Where the lead leaves a micro servo's metal housing it needs protection from the edge, and a pull must not reach the solder joints. Take the housing's end face and the lead's centre as datum, in mm.

The lead is flat: three cores side by side, each 1.2 in diameter. The notch is 4.8 wide and 2.0 high, centred on the lead, in a wall 0.95 thick. It is open at the top until the next housing section, with a 0.55 wall, closes it. Inside, there is free room for at least 2 beyond the wall.

The lead flexes and vibrates in a model helicopter, outdoors in dry weather. The part is threaded on the lead before soldering. 5,000 are needed each year.

A soft part can seal the notch and grip the lead at once, so I mould it in TPE. The neck is 2.2 mm high in a 2.0 mm notch. Closing the housing squeezes it by 0.2 mm onto the lead, which passes through a 3.6 x 1.2 mm slot. This grip alone doesn't keep a pull off the joints: 0.2 mm on 1.0 mm of TPE, at about 5 MPa, presses with 1 MPa on 3.6 x 0.55 mm under the thinner wall, and with a friction of 0.5 on both faces the lead slips at some 2 N, where a tug by hand brings 10 N or more. So once the grommet is on the lead, and before that is soldered, I have the lead whipped tightly with 0.2 mm thread close behind the inner flange, in four layers of five turns, and set with glue. The first layer alone, drawn at 2 N, presses on the lead with 5 x 2π x 2 = 63 N in all, and at a friction of 0.3 holds 19 N. The whipping is 1 mm long and at least 2.4 mm high, so it can't pass the 2.0 mm notch; with the 0.7 mm flange it takes 1.7 of the 2 mm that are free inside.

Outside, a 5.6 x 3.2 mm collar covers the notch's edges. Inside, a flange of the same height but only 4.8 mm wide catches behind the wall below, and 0.4 mm later behind the thinner one above, and holds against a pull. The grommet drops in from the notch's open side.

A nose 3.6 mm long tapers from 5.1 x 2.7 to 4.8 x 2.4 mm and spreads the lead's bending beyond the collar. The mould parts at half height, and a side core forms the passage.

CAD program (FreeCAD, mm):

```python
"""Grommet. Its origin lies on the case's end face, in the middle of the lead."""

import math

import FreeCAD as App
import Part
from FreeCAD import Vector

LENGTH = 23
LOWER_SEAM = 8
BOTTOM_WALL = 0.95
WIRE_D = 1.2
GROMMET_Z, GROMMET_R, COLLAR_R = 7, 0.3, 0.45
PARTING_W, PARTING_H = 0.12, 0.06  # the mould's seam along both sides
GROMMET_COLLAR = (1.3, 5.6, 3.2)  # length, width, height
GROMMET_NOSE, GROMMET_ROOT, GROMMET_TIP = 3.6, (5.1, 2.7), (4.8, 2.4)
NOTCH_W, NOTCH_H, GROMMET_FLANGE = 4.8, 2 * (LOWER_SEAM - GROMMET_Z), 0.7
GROMMET_SQUEEZE = 0.2  # closing the housing presses the neck on the lead by this much


def rounded_rectangle(x, width, height, radius):
    """Wire across the lead at x, with its width along y."""
    a, b = width / 2 - radius, height / 2 - radius
    arcs = []
    for y, z, start in ((a, b, 0), (-a, b, 90), (-a, -b, 180), (a, -b, 270)):
        angles = [math.radians(start + turn) for turn in (0, 45, 90)]
        arcs.append(Part.Arc(*[Vector(x, y + radius * math.cos(t), z + radius * math.sin(t)) for t in angles]))
    edges = []
    for i, arc in enumerate(arcs):
        edges.append(Part.LineSegment(arcs[i - 1].EndPoint, arc.StartPoint).toShape())
        edges.append(arc.toShape())
    return Part.Wire(edges)


def end_edges(shape, x):
    """Edges that lie in the end face at x."""
    return [e for e in shape.Edges if abs(e.CenterOfMass.x - x) < 0.001]


collar_l, collar_w, collar_h = GROMMET_COLLAR

tip_x = -collar_l - GROMMET_NOSE
nose = Part.makeLoft([
    rounded_rectangle(-collar_l, *GROMMET_ROOT, GROMMET_R),
    rounded_rectangle(tip_x, *GROMMET_TIP, GROMMET_R),
], True, True)
nose = nose.makeFillet(GROMMET_R / 2, end_edges(nose, tip_x))

collar = Part.Face(rounded_rectangle(0, collar_w, collar_h, COLLAR_R)).extrude(Vector(-collar_l, 0, 0))
collar = collar.makeFillet(2 * GROMMET_R / 3, end_edges(collar, -collar_l))

# parting seam
side = [
    (0, collar_w / 2),
    (GROMMET_R / 2 - collar_l, collar_w / 2),
    (-collar_l - PARTING_H, GROMMET_ROOT[0] / 2),
    (GROMMET_R / 2 - collar_l - GROMMET_NOSE, GROMMET_TIP[0] / 2),
]
points = [Vector(x, y + PARTING_H, -PARTING_W / 2) for x, y in side]
points += [Vector(x, -y - PARTING_H, -PARTING_W / 2) for x, y in side[::-1]]
seam = Part.Face(Part.makePolygon(points + [points[0]])).extrude(Vector(0, 0, PARTING_W))

# neck
neck_h = NOTCH_H + GROMMET_SQUEEZE
neck = Part.makeBox(BOTTOM_WALL, NOTCH_W, neck_h, Vector(0, -NOTCH_W / 2, -neck_h / 2))

# inner flange; the whipping on the lead bears on it and takes a pull
flange = Part.Face(rounded_rectangle(BOTTOM_WALL, NOTCH_W, collar_h, GROMMET_R)).extrude(Vector(GROMMET_FLANGE, 0, 0))

grommet = nose.fuse(collar).removeSplitter()
for part in (seam, neck, flange):
    grommet = grommet.fuse(part).removeSplitter()

# slot for the lead, three wires wide
r = WIRE_D / 2
a, b = Vector(-LENGTH, WIRE_D, -r), Vector(-LENGTH, WIRE_D, r)
c, d = Vector(-LENGTH, -WIRE_D, r), Vector(-LENGTH, -WIRE_D, -r)
slot = Part.Wire([
    Part.Arc(a, Vector(-LENGTH, WIRE_D + r, 0), b).toShape(),
    Part.LineSegment(b, c).toShape(),
    Part.Arc(c, Vector(-LENGTH, -WIRE_D - r, 0), d).toShape(),
    Part.LineSegment(d, a).toShape(),
])
grommet = grommet.cut(Part.Face(slot).extrude(Vector(2 * LENGTH, 0, 0))).removeSplitter()

result = grommet
Part.show(result)
```
